Circuit boards ride into a machine on narrow belts. Once a board has stopped, its edge must be pinched upward against a fixed lip. This part does that at each of two rails; 600 a year.

Datum: the belt's top as height 0, the middle of the station as x = 0.
- It works in a gap of 2.3 mm between rail and belt.
- Three fixed bushes, 5 mm across, cross the gap at x = −200, 0 and 200, height −6. They may guide it.
- The lip's underside is at 5 mm.
- A lifting table pushes from below. Its top rises from −125 to −103 mm.
- Boards are 60 to 460 mm long and stop with their front edge at x = 231.
- An idler 17.2 mm across its rims reaches into the gap at x = −221, height −33.
- Force: at most 780 N, the table's whole push.
- At rest it must stay below the belt's top.

The gap allows only a plate, so it is laser cut from 2 mm stainless 304, which stays clean and needs no coating that could rub off.

The table stops at −103 mm and the lip is at 5 mm, so the plate is 108 mm high: at full stroke it just reaches the lip. With a board in between, the board stops the table earlier. Three upright slots hang it on the bushes with its top edge at −0.2 mm, and let it rise 5.2 mm.

Along the top runs a strip 460 mm long and only 22 mm high, which clears the idler by about 2 mm. Two legs reach down to the table. They stand at x = ±177 and are 30 mm wide, so the right one is under even a 60 mm board, which lies from 171 to 231.

A leg is 86 mm long. Taken as free at one end it buckles near 1,300 N, so even one leg alone could take the table's whole push. Being symmetrical, one piece serves both rails.

The part in build123d (millimetres):

```python
"""Clamp blade. It hangs on the fixed bushes until the table lifts it by its legs, and pinches the board's edge under the lip.
Heights count from the floor here: the belt's top, the brief's height 0, is at z = 900."""

import math
from build123d import *

X, Y, Z = "x", "y", "z"
ADD, CUT = Mode.ADD, Mode.SUBTRACT
HERE = Pos()


def pm(half, centre=0):
    return (centre - half, centre + half)


def row(pitch, count, centre=0):
    return [centre + pitch * (k - (count - 1) / 2) for k in range(count)]


def grid(us, vs):
    return [(u, v) for u in us for v in vs]


BOARD_Z = 900  # SMEMA transport height
RAIL_Z = (825, BOARD_Z + 5)
GUIDE_SCREWS = grid(row(200, 3), [BOARD_Z - 6])
BLADE_Y = (0.15, 2.15)
BLADE_TOP = BOARD_Z - 0.2
BLADE_LEG_X = 177
GUIDE_BUSH = 5
TABLE_X = pm(230)
TABLE_Z = (763, 775)
TABLE_STROKE = 22
PIN_HIGH = RAIL_Z[1] - TABLE_STROKE - TABLE_Z[1]


def point(axis, centre, along):
    u, v = centre
    return {X: (along, u, v), Y: (u, along, v), Z: (u, v, along)}[axis]


def push(sketch, axis, ends, mode=ADD, on=HERE):
    """Extrudes a sketch along the axis, from one end to the other; 'on' tilts the whole feature."""
    plane = {X: Plane.YZ, Y: Plane.XZ, Z: Plane.XY}[axis]
    placed = on * Pos(point(axis, (0, 0), ends[0])) * plane.location * sketch
    way = (on * Pos(point(axis, (0, 0), 1))).position - on.position
    extrude(placed, amount=ends[1] - ends[0], dir=way, mode=mode)


def outline(corners):
    """A sketch through corners (u, v) or (u, v, radius)."""
    runs = []
    for a, b, c in zip(corners[-1:] + corners[:-1], corners, corners[1:] + corners[:1]):
        here = Vector(b[:2])
        if len(b) == 2:
            runs.append([here])
            continue
        back, ahead = (Vector(a[:2]) - here).normalized(), (Vector(c[:2]) - here).normalized()
        half = math.acos(back.dot(ahead)) / 2
        crown = here + (back + ahead).normalized() * (b[2] / math.sin(half) - b[2])
        runs.append([here + back * (b[2] / math.tan(half)), crown, here + ahead * (b[2] / math.tan(half))])
    with BuildSketch() as sketch:
        with BuildLine():
            for run, following in zip(runs, runs[1:] + runs[:1]):
                if len(run) == 3:
                    ThreePointArc(*run)
                if (following[0] - run[-1]).length > 1e-6:
                    Line(run[-1], following[0])
        make_face()
    return sketch.sketch


def prism(axis, corners, ends, mode=ADD, on=HERE):
    push(outline(corners), axis, ends, mode, on)


def pads(axis, centres, size, ends, r=0, mode=ADD, on=HERE):
    """Like rectangles, with corner radius r."""
    with BuildSketch() as sketch:
        with Locations(*centres):
            if r and 2 * r >= min(size):
                SlotOverall(max(size), min(size), rotation=0 if size[0] > size[1] else 90)
            elif r:
                RectangleRounded(*size, r)
            else:
                Rectangle(*size)
    push(sketch.sketch, axis, ends, mode, on)


def pockets(axis, centres, size, ends, r=0, on=HERE):
    pads(axis, centres, size, ends, r, CUT, on)


def moved(points, centre):
    return [(u + centre[0], v + centre[1]) for u, v in points]


low, waist, rise = BLADE_TOP - PIN_HIGH, BLADE_TOP - 22, RAIL_Z[1] - BLADE_TOP + 0.4
side = [(BLADE_LEG_X - 15, waist, 6), (BLADE_LEG_X - 15, low, 2), (BLADE_LEG_X + 15, low, 2), (BLADE_LEG_X + 15, waist, 6), (TABLE_X[1], waist, 2), (TABLE_X[1], BLADE_TOP - 2), (TABLE_X[1] - 6, BLADE_TOP)]
with BuildPart() as part:
    prism(Y, side + [(-p[0], *p[1:]) for p in side[::-1]], BLADE_Y)
    pockets(Y, moved(GUIDE_SCREWS, (0, -rise / 2 - 0.1)), (GUIDE_BUSH + 0.2, GUIDE_BUSH + 0.2 + rise), BLADE_Y, GUIDE_BUSH / 2 + 0.1)

result = part.part
```
